On the bridge of a mobile robot, under its plastic shell, a circuit board and a loudspeaker sit side by side. Cover them from above against fingers and falling M4 screws during service, and let the sound out.

Datum: the bridge's upper face, midway between four M4 threads at x ±81, y ±60. The board covers x −67 to 13, y ±75, with its upper face at z 12. Its leads leave toward both y sides and arch up to about z 50. The loudspeaker is 48 in diameter, 20 high, centred at x 43. The shell's inside is at z 80.

It carries no load beyond a hand resting on it. The cover comes off for service. One per robot, so 500 a year.

A light cover with open sides is enough here: the leads leave toward ±y, so only the roof and two walls are needed. That makes a hat section with four bends, laser-cut from 0.91 mm galvanised sheet, which needs no paint.

It is 144 long over its walls, which leaves about 4 mm beside the board at one end and beside the loudspeaker at the other. At 160 wide it covers the board's 150. The roof is 58 high, so its underside clears the leads by about 7 and its top stays 22 below the shell.

Ninety holes of 7 mm at 14 mm pitch let sound out and warm air rise; they open a fifth of the area that they cover. The 16 mm feet have 5 mm holes for the four M4 screws, with 1 mm of play for the folded length.

CAD program (CadQuery, mm):

```python
"""Shield."""

import cadquery as cq

SIDES = (-1, 1)
CORNERS = [(i, j) for i in SIDES for j in SIDES]
THIN = 0.91
BEND_R = 2.5
SHIELD = (144, 160, 58)
SHIELD_SCREWS = [(i * 81, j * 60) for i, j in CORNERS]

length, width, height = SHIELD
outer_r = BEND_R + THIN

# half the section of the bent sheet, mirrored and extruded along y
sheet = (
    cq.Workplane("XZ", origin=(0, width / 2, 0))
    .moveTo(0, height)
    .lineTo(length / 2 - outer_r, height)
    .tangentArcPoint((outer_r, -outer_r))
    .lineTo(length / 2, outer_r)
    .tangentArcPoint((BEND_R, -BEND_R))
    .lineTo(length / 2 + 16, THIN)
    .lineTo(length / 2 + 16, 0)
    .lineTo(length / 2 + BEND_R, 0)
    .tangentArcPoint((-outer_r, outer_r))
    .lineTo(length / 2 - THIN, height - outer_r)
    .tangentArcPoint((-BEND_R, BEND_R))
    .lineTo(0, height - THIN)
    .mirrorY()
    .extrude(width)
)

vents = (
    cq.Workplane("XY", origin=(0, 0, height))
    .rarray(14, 14, 9, 10)
    .circle(3.5)
    .extrude(-THIN)
)
screws = cq.Workplane("XY").pushPoints(SHIELD_SCREWS).circle(5 / 2).extrude(THIN)

result = sheet.cut(vents).cut(screws)
```
